Housing of a 6 kg microscope, 60 a year. Datum: optical axis at the housing's underside; y rear.

- Below: floor plate, M3 at x±40, y-44 and 82.
- Rear, y88: two upright slide rails guide everything and take its overhang; M3 at x±30, z5, 25, 45, 65. A 5 mm lifting pin at x-10, z46.5 carries the weight.
- Inside: mirror block, 22 wide, to y71 and z50. Lens drum across at y0, z47.5: 36 diameter, 76 long, in bushes 10x9 with 1 mm flanges. At its right end: detent M4 at y13, stop pin 3 mm at y-16.
- Outside knobs start at x±50.
- Left: 16 mm light port at y60, z39; lamp arm's M4 screws, from inside, at y/z 43/22, 43/56, 66/19.5.
- Top: 2.5 mm cover, M2.5 at x±44, y-50 and 22. The head's flange sits at z75.5; M3 screws from both sides at z70 clamp its 50 mm spigot.
- Front plate, y-49: M2.5 at x±39.5, z21.

Rails, drum, lamp and head must keep their places to one another, so all of them mount on one body, hollowed from below out of solid aluminium.

The room is 78 mm wide, which takes the 76 mm drum and its two bush flanges. The sides are 7 mm thick. That is too thin for bushes 9 mm long, so the upper front part is widened to 99 mm and the wall there grows to 10.5 mm. It also carries the detent and the stop pin. Its underside lies at z 40. The 10 mm bush seats reach down to z 42.5, and would break through an underside at z 43 by 0.5 mm, outside the 7 mm sides. At z 40 it leaves 2.5 mm of metal under the seats and still clears the front plate, whose top edge is at z 37. Both bush seats are reamed in line from the side.

The rear wall is 8 mm, with eight M3 threads for the rails, which take the overhang, and a hole for the pressed-in lifting pin, which carries the weight. The roof is 6 mm: the clamping screws run inside it and meet the spigot's groove, with at least 1.4 mm of metal above and below. Its top lies at z 73, one cover's thickness under the head's flange.

The room's corners have a radius of 8.5 mm, which leaves metal for the floor plate's threads.

The part in build123d (millimetres):

```python
"""Scope body. Its underside lies at z = 5 here, so every z is 5 more than in the brief."""

from build123d import *

UP, DOWN, LEFT, RIGHT, FRONT, BACK = (0, 0, 1), (0, 0, -1), (-1, 0, 0), (1, 0, 0), (0, -1, 0), (0, 1, 0)
SIDES = (-1, 1)
PITCH = {2: 0.4, 2.5: 0.45, 3: 0.5, 4: 0.7, 5: 0.8, 6: 1, 8: 1.25}
CLEAR = {2: 2.4, 2.5: 2.9, 3: 3.4, 4: 4.5, 5: 5.5, 6: 6.6}
COUNTERBORE = {2: 4.1, 3: 6.2, 4: 7.6, 5: 9.5, 6: 11}
PRESSED = 0.02  # a bought pin or bush is pressed into a hole reamed this much under its size
MILL_R = 3.5  # inside corners left by a 6 mm cutter


def both(half):
    return -half, half


BODY_HALF, BODY_Y, BODY_Z = 46, (-49, 88), (5, 78)
BROW_HALF, BROW_Y, BROW_Z = 49.5, (-56, 28), 45  # its underside leaves 2.5 under the seats of the drum's bushes
BODY_ROOM = (both(39), (-43, 80), (5, 72))
FLOOR_SCREWS = [(x, y) for x in both(40) for y in (-44, 82)]
COVER_SCREWS = [(x, y) for x in both(44) for y in (-50, 22)]
BADGE_SCREWS = [(x, 26) for x in both(39.5)]
FINE_RAILS = [(x, 40) for x in both(30)]
FINE_RAIL_HOLES = (-30, -10, 10, 30)
CRANK_Z = 49
CRANK_ARMS = (10, 50)
CRANK_PIN = 5
LIFT_PIN = (-CRANK_ARMS[0], CRANK_Z + CRANK_PIN / 2)
DRUM_Z = 52.5
DRUM_DETENT = 13
DRUM_BUSH_D = 10
CHANGER_PIN = (16, 270)
HEAD_SPIGOT = 50
HEAD_CLAMP_Z = 75
LAMP_AT = (60, 44)
LAMP_ARM_SCREWS = [(-17, -17), (-17, 17), (6, -19.5)]
LAMP_PORT = 16
CUT = Mode.SUBTRACT
ACROSS = {"X": Plane.YZ, "Y": Plane.XZ, "Z": Plane.XY}
ALONG = {"X": Vector(RIGHT), "Y": Vector(BACK), "Z": Vector(UP)}
STANDING = (Align.CENTER, Align.CENTER, Align.MIN)


def sketch_plane(axis, at):
    """Square to the axis; sketched in y, z (X), x, z (Y) or x, y (Z)."""
    return Plane(ALONG[axis] * at, ACROSS[axis].x_dir, ACROSS[axis].z_dir)


def block(x, y, z, mode=Mode.ADD):
    with Locations((min(x), min(y), min(z))):
        Box(*(abs(b - a) for a, b in (x, y, z)), align=Align.MIN, mode=mode)


def profile(axis, span, corners, mode=Mode.ADD):
    """An outline extruded over a span; a third number rounds that corner."""
    with BuildSketch(sketch_plane(axis, min(span))) as outline:
        Polygon(*[c[:2] for c in corners], align=None)
        for u, v, radius in (c for c in corners if len(c) == 3):
            fillet(outline.vertices().sort_by_distance((u, v, 0))[0], radius)
    extrude(outline.sketch, abs(span[1] - span[0]), dir=ALONG[axis], mode=mode)


def rounded(axis, span, u, v, radius, mode=Mode.ADD):
    profile(axis, span, [(u[0], v[0], radius), (u[1], v[0], radius), (u[1], v[1], radius), (u[0], v[1], radius)], mode)


def pocket(axis, span, u, v, radius=MILL_R):
    rounded(axis, span, u, v, radius, CUT)


def aim(point, way, across=None):
    """A place whose z points that way."""
    return Plane(point, x_dir=across, z_dir=way).location


def drilled(points, way, *steps):
    """Holes that enter at the points and run that way, in (diameter, depth) steps."""
    with Locations(*[aim(p, way) for p in points]):
        for d, depth in steps:
            Cylinder(d / 2, depth, align=STANDING, mode=CUT)


def tapped(points, way, d, depth, through=False):
    drilled(points, way, (d, depth), *([] if through else [(d - PITCH[d], depth + 2 * PITCH[d])]))


def clearance(points, way, d, depth, sink=0):
    drilled(points, way, (CLEAR[d], depth), *([(COUNTERBORE[d], sink)] if sink else []))


def at_x(x, points):
    return [(x, y, z) for y, z in points]


def at_y(y, points):
    return [(x, y, z) for x, z in points]


def at_z(z, points):
    return [(x, y, z) for x, y in points]


def shifted(points, by):
    return [(u + by[0], v + by[1]) for u, v in points]


FINE_RAIL_SCREWS = [(x, z + u) for x, z in FINE_RAILS for u in FINE_RAIL_HOLES]

(front, rear), (bottom, top), (room_x, room_y, room_z) = BODY_Y, BODY_Z, BODY_ROOM
with BuildPart() as body:
    block(both(BODY_HALF), BODY_Y, BODY_Z)
    profile("X", both(BROW_HALF), [(BROW_Y[0], BROW_Z, 4), (BROW_Y[1], BROW_Z), (BROW_Y[1], top), (BROW_Y[0], top, 2)])
    pocket("Z", room_z, room_x, room_y, 8.5)
    drilled([(0, 0, top)], DOWN, (HEAD_SPIGOT, top - room_z[1]))
    drilled([(-BROW_HALF, 0, DRUM_Z)], RIGHT, (DRUM_BUSH_D - PRESSED, 2 * BROW_HALF))
    tapped([(BROW_HALF, DRUM_DETENT, DRUM_Z)], LEFT, 4, BROW_HALF - room_x[1], through=True)
    drilled([(BROW_HALF, -CHANGER_PIN[0], DRUM_Z)], LEFT, (3 - PRESSED, BROW_HALF - room_x[1]))
    for s in SIDES:
        drilled([(s * BROW_HALF, 0, HEAD_CLAMP_Z)], (-s, 0, 0), (3.2, 15), (3, BROW_HALF - 20))
    tapped(at_z(bottom, FLOOR_SCREWS), UP, 3, 7)
    tapped(at_z(top, COVER_SCREWS), DOWN, 2.5, 5)
    tapped(at_y(front, BADGE_SCREWS), BACK, 2.5, 6)
    tapped(at_y(rear, FINE_RAIL_SCREWS), FRONT, 3, rear - room_y[1] + 1, through=True)
    drilled(at_y(rear, [LIFT_PIN]), FRONT, (CRANK_PIN - PRESSED, rear - room_y[1]))
    drilled(at_x(-BODY_HALF, [LAMP_AT]), RIGHT, (LAMP_PORT, BODY_HALF + room_x[0]))
    clearance(at_x(-BODY_HALF, shifted(LAMP_ARM_SCREWS, LAMP_AT)), RIGHT, 4, BODY_HALF + room_x[0])

result = body.part
```
